At both ends of the lift's travel the wrapper's trolley runs into a rubber buffer, 25 mm across. We need the cross member that meets it and also holds the trolley's two steel side plates apart. There is one at the bottom and one at the top, 300 a year.

The side plates are 52.8 mm apart inside. Taking y rearward from the mast's front roller track, the buffer's centre is at y = 94, midway between the plates. When the trolley is lowered into the mast it passes a bar on the chain that reaches back to y = 41, and at the bottom a lug that starts at y = 118. If a limit sensor fails, the motor can push with 1,200 N, and at the bottom the carriage's 390 N come on top.

The buffer needs a flat face and the side plates need a spacer, so one rectangle of S235 does both. It is laser cut and welded between the plates, and its 52.8 mm width sets their distance.

From front to back it runs from y = 44 to 115, 71 mm, which keeps 3 mm to the chain's bar and 3 mm to the lug. The buffer lands wholly on it, 8.5 mm inside the rear edge.

At 6 mm thick it is stiff enough. Taken as a beam resting on the two plates, 1,590 N in the middle makes 21 N·m, and the 71 x 6 mm section sees 49 MPa. The welded ends make it better than that. It needs no holes, and it fits either way up at both ends of the trolley.

The model, in FreeCAD:

```python
"""Trolley rib. Here y = 0 lies 11 mm ahead of the mast's front roller track, so y = 55 is 44 mm behind the track."""

import FreeCAD as App
import Part
from FreeCAD import Vector

TROLLEY_X = 26.4
TROLLEY_T = 6
RIB_YS = (55, 126)

result = Part.makeBox(2 * TROLLEY_X, RIB_YS[1] - RIB_YS[0], TROLLEY_T, Vector(-TROLLEY_X, RIB_YS[0], 0))
Part.show(result)
```
